- Purpose: insulate a live copper electrode holder from the aluminium carriage above it, and keep it aimed.
- Datum: the holder's rear end and the level of its shoulders.
- Holder: 40 mm wide, 92 mm long. A key on top, 15.96 mm wide and 8 mm high, runs from 14 to 92 mm.
- Carriage: a keyway 20 mm wide with its roof at 10 mm. Its mouth flares from 89 mm on, to 22 mm wide at 92 mm. The surface beside it is 34 mm wide and lies at 2.5 mm. The keyway's closed rear end has 8.5 mm corner radii that end 7.5 mm forward of the datum.
- Two M8 screws, at 24 and 78 mm, clamp holder and carriage together. Flanged laminate sleeves insulate them from the carriage.
- Load: 570 N sideways at the electrode's tip, 360 mm forward.
- About 9 V; spatter flies in from the front.

The pad has to be a liner on three sides of the key, so it is a hat section, milled from laminate.

The crown is 2 mm thick and lies between key and keyway roof, where the screws clamp it. The flanks are 1.98 mm thick. They give 0.04 mm of play on the key and the same in the keyway, so the holder slides in but stays aimed. Key and keyway both back the flanks over 5.5 mm of height, from 2.5 to 8 mm, and 75 mm of length, from 14 to 89 mm. If friction does not help, the side force presses about 35 MPa on the ends of that strip, which laminate stands.

The brim is as wide as the holder, 40 mm, and 1.8 mm thick. It starts 0.2 mm above the shoulders and ends 0.5 mm below the carriage, so it takes no clamping. It keeps spatter from bridging the gap, as do the 2 mm by which the pad stands out in front.

At the rear it starts at 8 mm, just clear of the keyway's corner radii. Two 9 mm holes pass the screws.

CAD program (build123d, mm):

```python
"""Holder pad. A hat section: its crown is clamped, its flanks aim the electrode, and its brim keeps spatter from bridging the gap."""

from build123d import *

SLIP_FIT = 0.04
CLEAR = {4: 4.5, 5: 5.5, 6: 6.6, 8: 9, 10: 11, 12: 13.5}
INSULATOR_T = 2
BUS_W = 40
HOLDER_L = 92
KEY_W, KEY_H, KEY_PLAY, PAD_FROM = 16, 8, SLIP_FIT, -8  # the holder's key lies in the channel of its pad, and that in the carriage's keyway
KEYWAY_W = KEY_W + 2 * INSULATOR_T
HOLDER_SCREWS = (-24, -78)


class Brick(BasePartObject):
    """A box between two values on each axis."""

    def __init__(self, xs, ys, zs, mode=Mode.ADD):
        sizes = [abs(b - a) for a, b in (xs, ys, zs)]
        super().__init__(Solid.make_box(*sizes, Plane((min(xs), min(ys), min(zs)))), mode=mode)


ys = (PAD_FROM, -HOLDER_L - 2)
with BuildPart() as pad:
    Brick((-BUS_W / 2, BUS_W / 2), ys, (0.2, INSULATOR_T))
    Brick(((KEY_PLAY - KEYWAY_W) / 2, (KEYWAY_W - KEY_PLAY) / 2), ys, (0.2, KEY_H + INSULATOR_T))
    Brick((-KEY_W / 2, KEY_W / 2), ys, (0, KEY_H), mode=Mode.SUBTRACT)
    with Locations(*[(0, y) for y in HOLDER_SCREWS]):
        Hole(CLEAR[8] / 2)

result = pad.part
```
